Hold down the battery of a mobile robot. The battery is a steel case of 14 kg, 160 long, 320 wide and 135 high, and it stands on a flat tray, between lips at front and rear that rise 24 above the tray's top and clear the case by 0.5. Datum: top of the tray, on the robot's centreline, mm.
- Two M6 threads below the tray, at y = ±170, are reached from above. Screw heads are 10 across.
- A foam strip, 30 wide, 280 long and 5 thick, lies between the battery's top and this part, and should be squeezed by about 30%.
- The deck's underside is 149 above the tray.
- A turning disc ends 30 ahead of the line through the two threads, so the part can be up to 40 wide.
- Loads: emergency stops of the empty robot at up to 3 m/s², and floor steps of 5 mm.
- A technician removes it at each battery change. 500 a year.

Stopping puts only 14 × 3 = 42 N on the battery, which the tray's lips take, so the strap's real task is to keep it from hopping over steps. A 2 mm strip of DC01, 32 mm wide, is enough, and it covers the foam with 1 mm to spare at each edge.

I bend it into a hat that goes over the battery's full width. The inside is 321 mm wide, 0.5 mm clear of the case at each side, and 138.5 mm high. The gap over the battery is then 3.5 mm, which squeezes the 5 mm foam by 30% and takes up the tolerance of four bends. The top lies at 140.5 mm, well under the deck.

The feet reach y = ±180, so each screw's head sits on flat metal just outside the bend. Their 6.6 mm holes are drilled in a jig after bending, because bend errors would otherwise move them. Zinc plating finishes it.

CAD program (build123d, mm):

```python
"""Battery strap."""

from build123d import *

SHEET_T = 2
BATTERY = (160, 320, 135)
STRAP_X = 360
STRAP_W = 32
STRAP_BOLT_Y = 170
STRAP_Y = 180
STRAP_GAP = 3.5
STRAP_H = BATTERY[2] + STRAP_GAP
DOWN = (Align.CENTER, Align.CENTER, Align.MAX)
CLEAR = {3: 3.4, 4: 4.5, 5: 5.5, 6: 6.6, 8: 9, 10: 11}
SIDES = (-1, 1)
STRAP_HOLES = [(STRAP_X, s * STRAP_BOLT_Y) for s in SIDES]


def drill(points, d, top, depth, plane=Plane.XY):
    """Holes in the open part, from the height top over the plane down by depth."""
    if points:
        with Locations(*[plane.location * Pos(x, y, top) for x, y in points]):
            Cylinder(d / 2, depth, align=DOWN, mode=Mode.SUBTRACT)


def folded(plane, line, t, r=None):
    """Section of a bent sheet. The line runs along one face with the metal on its left; r is the inside radius."""
    r = r or t
    near = [Vector(p) for p in line]
    ways = [(b - a).normalized() for a, b in zip(near, near[1:])]
    lefts = [Vector(-w.Y, w.X) for w in ways]
    far = [p + (a + b) * (t / (1 + a.dot(b))) for p, a, b in zip(near, [lefts[0], *lefts], [*lefts, lefts[-1]])]
    with BuildSketch(plane) as sketch:
        Polygon(*near, *far[::-1], align=None)
        for k in range(1, len(near) - 1):
            outside, inside = (near[k], far[k]) if ways[k - 1].cross(ways[k]).Z > 0 else (far[k], near[k])
            fillet(sketch.vertices().sort_by_distance(outside)[0], r + t)
            fillet(sketch.vertices().sort_by_distance(inside)[0], r)
    return sketch.sketch


side = [(-STRAP_Y, 0), (-BATTERY[1] / 2 - 0.5, 0), (-BATTERY[1] / 2 - 0.5, STRAP_H)]
with BuildPart() as part:
    extrude(folded(Plane.YZ, side + [(-y, z) for y, z in side[::-1]], SHEET_T), STRAP_W / 2, both=True)
    drill([(0, y) for _, y in STRAP_HOLES], CLEAR[6], SHEET_T, SHEET_T)

result = part.part
```
